Inside an underwater vehicle's bow, one dry bracket carries a panning camera frame, its servo and an electronics tray. All places are from the point where the pan and tilt axes cross. It bolts from behind to a ledge 16.5 mm aft, in an 88 mm bore, by four M2.5 screws at 40.7 mm radius, 70° and 130° from the top on each side. The frame is 63 mm high and turns on 4 mm bushes, 3.1 long, above and below. The pan servo's axis is 32 aft. Its body is 23 x 12 mm, from 6 to starboard of that axis to 17 to port, with its ear screws 8.3 to starboard and 19.3 to port. Its ears rest 14 below centre, and its 26 mm pinion has to enter from below, with teeth from 31 to 28 below centre. The tray's top is 19 below, with screws 24 either side, at 50 and 58.5 aft. The gear pushes with up to 16 N. Build 60 a year.

The bracket joins a ring, two pivots and a shelf in different planes. Milled, it would be several pieces; printed in tough resin, it is one, and the gear's centre distance is built in.

The ring is 4 mm thick, 87.6 outside to centre in the bore, and 70 inside for the leads. Two arms reach forward from it to the pivots. Their eyes are 2.5 thick with 4.25 mm holes, and stand 0.3 off the frame, so a 3.1 mm bush leaves them free. The gear's push lies in the arms' own plane, where they are 8 to 16 mm wide.

Two legs, 4.5 thick and 27 deep at the ring, taper back along a 5 mm shelf. The servo drops into a notch in the shelf's front edge, and the tray screws up against its underside. Pilots of 1.75 mm take tapping screws. A 27 mm round cut in the ring's lower edge lets the pinion in.

The part in CadQuery (millimetres):

```python
"""Gimbal bracket."""

from math import cos, radians, sin
import cadquery as cq

CLEAR = {2: 2.4, 2.5: 2.9, 3: 3.4, 4: 4.5, 5: 5.5}  # ISO 273 clearance holes
TAPPING_PILOT = 1.75
SPIGOT_BORE_R = 44
LEDGE_Y = 4
BRACKET_SCREW_R, BRACKET_SCREW_ANGLES = 40.7, (70, 130)
GIMBAL_Y = -12.5
FRAME_H = 63
EYE_D = 4.25
EYE_T = 2.5
EYE_GAP = 0.3
ARM_W = 8
MODULE = 1
SECTOR_TEETH = 40
PINION_TEETH = 24
GEAR_Z = -31
PINION_Y = MODULE * (SECTOR_TEETH + PINION_TEETH) / 2
SERVO_BODY = (-6, 17)
SERVO_W = 12
SERVO_HOLES = (-8.3, 19.3)
BRACKET_T, BRACKET_BORE_R, SHELF_T, SHELF_END, LEG_X, LEG_TOP = 4, 35, 5, 50, (34, 38.5), 8
TRAY_TOP = -19
BOW_TRAY_SCREWS = [(x, y) for x in (-24, 24) for y in (37.5, 46)]


def radial(angle, r):
    """The point in the x-z plane at that radius and angle from the top toward port."""
    return (r * sin(radians(angle)), r * cos(radians(angle)))


SIDES = (1, -1)
BRACKET_SCREWS = [radial(side * angle, BRACKET_SCREW_R) for side in SIDES for angle in BRACKET_SCREW_ANGLES]
FRAME_Z = FRAME_H / 2
SHELF_TOP = TRAY_TOP + SHELF_T

face = LEDGE_Y - GIMBAL_Y
shelf_front, shelf_end = PINION_Y - SERVO_W / 2, SHELF_END - GIMBAL_Y

bracket = (
    cq.Workplane("XZ", origin=(0, face, 0))
    .circle(SPIGOT_BORE_R - 0.2)
    .circle(BRACKET_BORE_R)
    .pushPoints(BRACKET_SCREWS)
    .circle(CLEAR[2.5] / 2)
    .extrude(-BRACKET_T)
)

for side in SIDES:
    eye = (
        cq.Workplane("XY", origin=(0, 0, side * (FRAME_Z + EYE_GAP)))
        .moveTo(-ARM_W / 2, 0)
        .threePointArc((0, -ARM_W / 2), (ARM_W / 2, 0))
        .lineTo(ARM_W, face + BRACKET_T)
        .lineTo(-ARM_W, face + BRACKET_T)
        .close()
        .moveTo(0, 0)
        .circle(EYE_D / 2)
        .extrude(side * EYE_T)
    )
    foot = cq.Workplane("XY").box(2 * ARM_W, BRACKET_T, EYE_T * 2).translate(
        (0, face + BRACKET_T / 2, side * (FRAME_Z + EYE_GAP + EYE_T))
    )
    leg = (
        cq.Workplane("YZ", origin=(side * LEG_X[0], 0, 0))
        .polyline([
            (face + BRACKET_T, TRAY_TOP),
            (shelf_end, TRAY_TOP),
            (shelf_end, SHELF_TOP),
            (face + BRACKET_T, LEG_TOP),
        ])
        .close()
        .extrude(side * (LEG_X[1] - LEG_X[0]))
    )
    bracket = bracket.union(eye).union(foot).union(leg)

shelf_plane = cq.Workplane("XY", origin=(0, 0, TRAY_TOP))
servo = (
    shelf_plane.center(sum(SERVO_BODY) / 2, PINION_Y)
    .rect(SERVO_BODY[1] - SERVO_BODY[0] + 0.4, SERVO_W + 0.4)
    .extrude(SHELF_T)
)
pilots = (
    cq.Workplane("XY", origin=(0, 0, TRAY_TOP))
    .pushPoints([(x, PINION_Y) for x in SERVO_HOLES] + [(x, y - GIMBAL_Y) for x, y in BOW_TRAY_SCREWS])
    .circle(TAPPING_PILOT / 2)
    .extrude(SHELF_T)
)
shelf = (
    cq.Workplane("XY", origin=(0, (shelf_front + shelf_end) / 2, TRAY_TOP))
    .rect(2 * LEG_X[0], shelf_end - shelf_front)
    .extrude(SHELF_T)
    .cut(servo)
    .cut(pilots)
)
bracket = bracket.union(shelf)

# the pinion's way in
pinion_room = (
    cq.Workplane("XY", origin=(0, PINION_Y, GEAR_Z))
    .circle((MODULE * (PINION_TEETH + 2) + 1) / 2)
    .extrude(-20)
)
result = bracket.cut(pinion_room)
```
